A bar inside the thumb of a prosthetic hand bends the thumb's tip. It is pinned to the tip at one end and slides along a fixed pin in the thumb at the other. Both pins are alike.

- Each sits in a 2.48 mm hole that goes right through a plastic part 14.5 mm wide.
- The bar is 2.6 mm thick and runs in a 3 mm gap in the middle. It turns on one pin, and has a slot that slides along the other.
- Load: up to 70 N across the gap.
- The ends show on a white thumb and should not stand out or catch the eye.
- No lubrication; sweat and drips.
- A workshop has to get it out again with hand tools.
- 100 a year.

The gap is only 0.4 mm wider than the bar, so the pin is sheared on two faces and bends over a short span. At 2.5 mm diameter, 70 N gives 7 MPa in shear. Taken as a beam on the gap's edges, with the load spread over the bar, the pin sees 35 N x (1.5 - 0.65) mm = 30 N mm, which is 19 MPa in bending. Acetal yields at about 65 MPa, so it bears both, and a metal pin isn't needed.

Acetal suits the job. It slides dry against the bar's slot, takes no harm from sweat, and comes in white, so the ends hardly show. The pin is turned from rod.

It is 0.02 mm larger than its hole and is pressed in. That alone would slacken as the plastic settles, so the last 2 mm at one end are knurled, 0.15 mm over size, and go in last. The program doesn't draw the knurl. At 14 mm long it lies 0.25 mm under the surface on each side. The hole goes right through, so a drift on the plain end takes the pin out and it needs no thread. Both ends have a 0.3 mm chamfer.

The part in CadQuery (millimetres):

```python
"""Thumb pin."""

import cadquery as cq

LINK_PIN_D = 2.5
THUMB_CROSS_PIN = (LINK_PIN_D, 14, 2)  # white, and right through, so that a drift takes it out
PIN_EDGE = 0.3


def make_pin(size):
    """Stands on its outer end. The knurl there isn't drawn: its length is the third number of size."""
    return cq.Workplane("XY").circle(size[0] / 2).extrude(size[1]).faces("<Z or >Z").edges().chamfer(PIN_EDGE)


thumb_pin = make_pin(THUMB_CROSS_PIN)

result = thumb_pin
```
